This upright plate closes off the front electrics bay of an outdoor robot's welded tub, stiffens the tub crosswise, and lets the cables through to the drives behind. From the floor's top and the robot's middle, its neighbours are floor slots of 40.4 x 8.4 mm at 100 and 380 mm each side in a 10 mm floor, side walls with inner faces at 459 mm, an 8 mm spine that butts against its rear in the middle, and two shelf ledges of 28 x 8 mm section that pass through it centred 445 mm out and 202 mm up. Cable bundles cross it about 100 mm up, at 385 mm each side and 62 mm to the robot's right, and 278 mm up at 45 mm each side; the tub's rim is 320 mm high, the robot shakes on rough yards, and five are needed a year.

Most of this plate's outline follows from the tub: 918 mm between the walls, 320 mm to the rim, and four 40 mm tabs, 9 mm long, that stay inside the floor's thickness. I choose 8 mm 5052, laser cut, since every opening then comes from the same cut and the plate welds to its neighbours.

The low bundles get windows 110 mm high, 110 mm wide near the walls and 76 mm wide beside the spine, where the left one is spare. Push-on rubber edging lines the three in use, so that the shaking doesn't chafe the cables on the cut edges. The upper ones get 60 mm round holes, which take standard grommets. Between the windows on each side a further one of 170 x 130 mm carries no cable; the pair saves about 0.9 kg. Webs 30 mm wide remain between the windows and a 45 mm band below them, and all their corners have a 15 mm radius.

A notch open to each end takes its ledge with 0.4 mm of play, so the ledge can be welded to plate and wall.

The model, in CadQuery:

```python
"""Front bulkhead, drawn lying flat: x runs to the robot's left, y up from the floor's top, z to the front.

The heights among the sizes below count from the ground; DECK is the floor's top.
"""

import cadquery as cq

HEAVY = 4
POST_X = 475
FLOOR_Z, FLOOR_T = 310, 10
DECK = FLOOR_Z + FLOOR_T
RIM = 640
DEPTH = RIM - DECK
FLOOR_X = POST_X - HEAVY
WALL, PLATE = 6, 8  # thickness of the side walls; of this plate, the spine and the ledges
WALL_X = FLOOR_X - WALL
TAB, TAB_H, TAB_PLAY = 40, 9, 0.4  # tabs in the floor's slots
BULKHEAD_TABS = (-380, -100, 100, 380)
PORT_X, PORT_Z, PORT_D = 45, 598, 60  # round cable holes in the front bulkhead
OUTER_WINDOW, INNER_WINDOW = (385, 420, 110, 110), (62, 420, 76, 110)  # middle, height, width, tall
WINDOW_R = 15
BULKHEAD_RELIEF = (215, 430, 170, 130)
SHELF_Z = 530
LEDGE_W = 28
LEDGE_AT = (WALL_X - WALL - LEDGE_W / 2, SHELF_Z - HEAVY - PLATE / 2)
SIDES = (1, -1)  # left, right


def tabbed(half, tabs, windows=()):
    """A plate that stands in the floor's slots, with a window each side of its middle for each one listed."""
    plate = cq.Workplane("XY").box(2 * half, DEPTH, PLATE, centered=(True, False, True))
    plate = plate.union(
        cq.Workplane("XY").pushPoints([(x, -TAB_H / 2) for x in tabs]).box(TAB, TAB_H, PLATE)
    )
    for x, z, wide, tall in windows:
        window = cq.Workplane("XY").box(wide, tall, 2 * PLATE).edges("|Z").fillet(WINDOW_R)
        for s in SIDES:
            plate = plate.cut(window.translate((s * x, z - DECK, 0)))
    return plate


ports = (
    cq.Workplane("XY")
    .pushPoints([(s * PORT_X, PORT_Z - DECK) for s in SIDES])
    .circle(PORT_D / 2)
    .extrude(PLATE, both=True)
)

# notches for the shelf's ledges
notches = (
    cq.Workplane("XY")
    .pushPoints([(s * LEDGE_AT[0], LEDGE_AT[1] - DECK) for s in SIDES])
    .box(LEDGE_W + TAB_PLAY, PLATE + TAB_PLAY, 2 * PLATE)
)

result = (
    tabbed(WALL_X - WALL, BULKHEAD_TABS, (OUTER_WINDOW, INNER_WINDOW, BULKHEAD_RELIEF))
    .cut(ports)
    .cut(notches)
)
```
